In a servo motor this part joins the stator housing to the brake housing behind it and carries the brake's magnet; 6,000 a year are needed. Measured rearward from its front joint face, the housings' faces lie at 0 and 4 mm, both with 68 H7 bores to be centred and sealed, and four M3 tie bolts clamp them at (33, 21.5) mm and its quarter turns, inside a 76 mm square that leaves an 11 mm circle free round mounting screws at (±31.8, ±31.8). The stator's stack fills the front bore up to -4.5 mm, the potted winding behind it, up to 62.6 mm across, reaches 6.8 mm, a 16 mm shaft turns in the middle, a connector 6 x 9.8 mm passes through at radius 27.8 and -7.5 degrees, and the magnet, which passes on 1.3 N m, has a 40 mm recess 1 mm deep with its floor at 13.5 mm and three M3 threads on radius 14.25 at 0, 120 and 240 degrees.

The part is a dish with a raised middle, full of steps and openings, so at 6,000 a year it is die-cast in A380; fits, joint faces, holes and the winding's clearance are machined.

A spigot of 67.96 mm on each side centres a housing and carries an O-ring groove. The dish is bored to 63.2 mm and 7.1 mm deep, which clears the winding by at least 0.3 mm all round and behind. That leaves 1.2 mm of wall under the grooves, the thinnest place.

The magnet sits on a 39.96 mm raised seat at 13.5 mm. Under it a hollow 35.4 mm across takes the heads of three screws, which go in from the front through a 3 mm roof. A 20 mm hole clears the shaft by 2 mm. The connector has a window of 7.5 x 14 mm. The corners are hollowed to an 8.4 mm radius for the mounting screws' key.

The model, in FreeCAD:

```python
"""Centre plate."""

import math
import FreeCAD as App
import Part
from FreeCAD import Vector

FLANGE_T = 8
HOUSING_L = 55.5
CENTRE_T = 4
Z_CENTRE_PLATE = FLANGE_T + HOUSING_L
FRAME = 76
STOCK = 0.5  # machining stock on cast faces
CAST_R = 1  # fillet of cast corners
DRAFT = 2.5  # degrees, on short walls
LEAD_IN = 0.4  # chamfer of the spigots
BORE_D = 68  # H7: stator seat and spigots
SPIGOT_L = 4
SPIGOT_PLAY = 0.04  # f7 in H7, both fine-turned; it comes off the spigot
SPIGOT_ID = 63.2
GROOVE_W = 2
GROOVE_DEEP = 1.2
GROOVE_LAND = 1
RELIEF_AT, RELIEF_R, RELIEF_EDGE = 33.7, 8.4, 1.6  # concave corners, room for a key on the mounting screws
CORNER_SCREW = (33, 21.5)  # a tie bolt
M3_CLEAR = 3.4
SLOTS = 12
STATOR_TURN = 7.5
PHASE_ANGLE = STATOR_TURN - 180 / SLOTS
Z_FIELD = 76
FIELD_SEAT_D, FIELD_SEAT_DEEP = 40, 1
INNER_POLE_R = 14.25
FIELD_SCREW_ANGLES = (0, 120, 240)
DISH_FLOOR, DISH_WALL, DISH_BORE_DEEP = 7.5, 3, 7.1  # it is bored to clear the potted winding
DOME_TOP = Z_FIELD + FIELD_SEAT_DEEP - Z_CENTRE_PLATE
DOME_T, DOME_ID, DOME_HOLE = 3, 35.4, 20
SOCKET_WAY, SOCKET_WAY_W, SOCKET_WAY_R = (23.5, 31), 14, 2  # the phase socket stands through it


def polar(r, degrees):
    return r * math.cos(math.radians(degrees)), r * math.sin(math.radians(degrees))


def pinwheel(x, y):
    """A point and its three copies, a quarter turn apart."""
    return [(x, y), (-y, x), (-x, -y), (y, -x)]


TIE_BOLTS = pinwheel(*CORNER_SCREW)
FIELD_SCREWS = [polar(INNER_POLE_R, a) for a in FIELD_SCREW_ANGLES]


def rounded_wire(corners):
    """A closed wire through corners (point, fillet radius); radius 0 leaves a corner sharp."""
    ends = []
    for i, (p, radius) in enumerate(corners):
        if not radius:
            ends.append((p, None, p))
            continue
        u = (corners[i - 1][0] - p).normalize()
        v = (corners[(i + 1) % len(corners)][0] - p).normalize()
        half = u.getAngle(v) / 2
        setback = radius / math.tan(half)
        middle = p + (u + v).normalize() * (radius / math.sin(half) - radius)
        ends.append((p + u * setback, middle, p + v * setback))
    edges = []
    for i, (start, middle, end) in enumerate(ends):
        edges.append(Part.LineSegment(ends[i - 1][2], start).toShape())
        if middle is not None:
            edges.append(Part.Arc(start, middle, end).toShape())
    return Part.Wire(edges)


def revolved(*corners):
    """A half section revolved about Z, from corners (r, z) or (r, z, fillet radius)."""
    wire = rounded_wire([(Vector(c[0], 0, c[1]), c[2] if len(c) > 2 else 0) for c in corners])
    return Part.Face(wire).revolve(Vector(0, 0, 0), Vector(0, 0, 1), 360)


def holes(d, spots, depth):
    return [Part.makeCylinder(d / 2, depth, Vector(x, y, 0)) for x, y in spots]


def square_outline(width, z, inset=0):
    """The square with concave corners that centre plate, brake housing and rear plate share."""
    side, relief = width / 2 - inset, RELIEF_AT - RELIEF_R - inset
    corners = []
    for a, b, c in zip(pinwheel(side, relief), pinwheel(relief, relief), pinwheel(relief, side)):
        corners += [(Vector(*a, z), RELIEF_EDGE - inset), (Vector(*b, z), RELIEF_R + inset), (Vector(*c, z), RELIEF_EDGE - inset)]
    return rounded_wire(corners)


def spigot(d, face, way, length=SPIGOT_L):
    """Turned outline of a spigot with its O-ring groove, from the joint face toward way (1 or -1) to its end."""
    r = (d - SPIGOT_PLAY) / 2
    root, start, end = d / 2 - GROOVE_DEEP, face + way * GROOVE_LAND, face + way * (GROOVE_LAND + GROOVE_W)
    return [(r, face), (r, start), (root, start), (root, end), (r, end), (r, face + way * (length - LEAD_IN)), (r - LEAD_IN, face + way * length)]


def plate_casting(thickness):
    """The square flange of centre plate and rear plate as cast, parted at half its thickness."""
    middle, height = thickness / 2, thickness / 2 + STOCK
    inset = height * math.tan(math.radians(DRAFT))
    plate = Part.makeLoft([square_outline(FRAME, middle - height, inset), square_outline(FRAME, middle), square_outline(FRAME, middle + height, inset)], True, True)
    rims = [e for e in plate.Edges if abs(e.CenterOfMass.z - middle) > height - 0.01]
    return plate.makeFillet(CAST_R + 0.3, rims)


def centre_plate_casting():
    r, inner, dome, hollow = BORE_D / 2 + STOCK, SPIGOT_ID / 2 - 0.3, FIELD_SEAT_D / 2 + STOCK, DOME_ID / 2
    front, back, top, roof = -SPIGOT_L - STOCK, DISH_FLOOR + DISH_WALL, DOME_TOP + STOCK, DOME_TOP - DOME_T
    body = revolved((0, front), (r - 0.1, front), (r + 0.1, -STOCK, 0.6), (r + 1.5, -STOCK), (r + 1.5, CENTRE_T + STOCK), (r + 0.1, CENTRE_T + STOCK, 0.6),
                    (r - 0.1, back + STOCK), (dome + 0.1, back + STOCK, 0.6), (dome - 0.1, top), (0, top))
    dish = revolved((0, front), (inner, front), (inner - 0.5, DISH_FLOOR, CAST_R), (hollow + 0.2, DISH_FLOOR, CAST_R), (hollow, roof, 0.6), (DOME_HOLE / 2 + 0.2, roof), (DOME_HOLE / 2, top), (0, top))
    return plate_casting(CENTRE_T).fuse(body).removeSplitter().cut(dish)


def centre_plate_turned():
    """Turned outlines of the front and of the rear, each from the rim inward."""
    back, seat = DISH_FLOOR + DISH_WALL, (FIELD_SEAT_D - SPIGOT_PLAY) / 2
    front = [(FRAME, 0), *spigot(BORE_D, 0, -1), (SPIGOT_ID / 2 - 1, -SPIGOT_L)]
    rear = [(FRAME, CENTRE_T), *spigot(BORE_D, CENTRE_T, 1, back - CENTRE_T), (seat, back), (seat, DOME_TOP - 0.3), (seat - 0.3, DOME_TOP), (DOME_HOLE / 2 - 1, DOME_TOP)]
    return front, rear


def centre_plate_bore():
    r = SPIGOT_ID / 2
    return [(r + 0.3, -SPIGOT_L), (r, 0.3 - SPIGOT_L), (r, DISH_BORE_DEEP), (r - 2, DISH_BORE_DEEP)]


def socket_way():
    (near, far), side = SOCKET_WAY, SOCKET_WAY_W / 2
    corners = [(near, -side), (far, -side), (far, side), (near, side)]
    wire = rounded_wire([(Vector(x, y, 0), SOCKET_WAY_R) for x, y in corners])
    way = Part.Face(wire).extrude(Vector(0, 0, DOME_TOP))
    return way.rotated(Vector(0, 0, 0), Vector(0, 0, 1), PHASE_ANGLE)


plate = centre_plate_casting()
for outline, clear in zip(centre_plate_turned(), (-2 * SPIGOT_L, 2 * DOME_TOP)):
    plate = plate.cut(revolved(*outline, (outline[-1][0], clear), (FRAME, clear)))
plate = plate.cut(revolved((0, -SPIGOT_L), *centre_plate_bore(), (0, DISH_BORE_DEEP)))
for tool in holes(M3_CLEAR, TIE_BOLTS, CENTRE_T) + holes(M3_CLEAR, FIELD_SCREWS, DOME_TOP) + [socket_way()]:
    plate = plate.cut(tool)

result = plate.removeSplitter()
Part.show(result)
```
